- Closes the open underside of a drone's nylon chassis, makes it stiff in twist, and comes off for work on the wiring.
- Datum: on the chassis's centreline, midway between its four M4 inserts, x sideways, y aft. Its underside has corners at (±37, -139), (±66, -98), (±66, 110) and (±52, 123), and is 34 deep.
- Bosses for 2.9 mm screws: (±24, -128), (±50, -72), (±50, -14), (±50, 14), (±50, 72), (±24, 115). A nose frame is screwed on through the plate at (±21, -106).
- M4 inserts at (±50, ±42) carry a boom; its 8 mm spacers press on the plate.
- Two 10 mm camera barrels at (±25, 96) and two 9 mm sensor eyes at (±6.25, 96) look down through it and are bonded in.
- The hatch above is open from y = -96 to 104, and must not hold water.
- Worst twist: 16.4 N m, from one arm's thrust of 45 N at 364 mm from the centreline. Rain and spray. 40 a year.

The chassis is an open tray until this plate closes it, so the plate works in shear. With 16.4 N m on a box of 132 x 34 mm, a 2 mm sheet sees 16,400 / (2 x 132 x 34 x 2) = 0.9 MPa. Strength is no issue; 2 mm keeps the sheet flat between screws and under the boom's spacers.

It is 5052-H32, laser-cut, tumbled and anodised. A flat sheet needs no bend, and every feature is a hole in one cut.

The outline stays 1 mm inside the chassis's edge, so it cannot catch or overhang. Fourteen 3.3 mm holes take the 2.9 mm screws, and four of 4.5 mm pass the boom's M4 screws straight into the chassis's inserts. Camera and sensor holes have 0.3 mm of play for adhesive. Two 10 mm holes, at y = -88 and 78, drain the hatch.

The drone flies nose down, so rain gathers at the hatch's front end. The front hole starts at y = -93, 3 mm inside the hatch and 1 mm clear of the nose frame's foot (it ends at y = -94); at y = -100 it would lie under the chassis's floor and drain nothing. Counted from the plate's underside, surface tension can hold about 12 mm of water over a 2.5 mm hole, 5 mm over a 6 mm one and 3 mm over a 10 mm one. The plate's thickness takes 2 of those 3 mm, which leaves 1 mm on top, and the hanging drop's own weight draws that out.

The part in CadQuery (millimetres):

```python
"""Belly plate. z = 0 is its underside, and its top meets the chassis; the z of the cameras and the sensor counts from the chassis's top."""

import cadquery as cq

CLEAR = {2.2: 2.6, 2.5: 2.9, 2.9: 3.3, 3: 3.4, 4: 4.5, 5: 5.5}
PLAY = 0.3
SIDES = (1, -1)
CHASSIS_PLAN = [(37, -139), (66, -98), (66, 110), (52, 123)]
CHASSIS_DEPTH = 34
BELLY_T = 2
BELLY_SCREWS = [(s * x, y) for x, y in ((24, -128), (50, -72), (50, -14), (50, 14), (50, 72), (24, 115)) for s in SIDES]
HARD_POINTS = [(s * 50, y) for y in (-42, 42) for s in SIDES]  # M4
BELLY_DRAINS, BELLY_DRAIN_D = [(0, -88), (0, 78)], 10  # inside the hatch and clear of the nose frame's foot; wide enough that surface tension holds no water back
FOOT_SCREWS = [(s * 21, -106) for s in SIDES]
BELLY_CAMERAS = [(s * 25, 96, -CHASSIS_DEPTH - 7) for s in SIDES]
BELLY_RANGER = (0, 96, -CHASSIS_DEPTH - 5)
LENS_D = 10
EYE_D = 9
EYE_PITCH = 12.5


def plan(half, inset=0):
    """The outline that a half plan and its mirror image make, drawn in by inset."""
    outline = cq.Workplane("XY").polyline(half + [(-x, y) for x, y in half[::-1]]).close()
    return outline.offset2D(-inset, "intersection") if inset else outline


plate = (
    plan(CHASSIS_PLAN, 1)
    .extrude(BELLY_T)
    .edges("|Z")
    .fillet(4)
    .faces(">Z")
    .workplane(origin=(0, 0, 0))
    .pushPoints(BELLY_SCREWS + FOOT_SCREWS)
    .hole(CLEAR[2.9])
    .pushPoints(HARD_POINTS)
    .hole(CLEAR[4])
    .pushPoints(BELLY_DRAINS)
    .hole(BELLY_DRAIN_D)
    .pushPoints([(x, y) for x, y, _ in BELLY_CAMERAS])
    .hole(LENS_D + PLAY)
    .pushPoints([(s * EYE_PITCH / 2, BELLY_RANGER[1]) for s in SIDES])
    .hole(EYE_D + PLAY)
)

result = plate
```
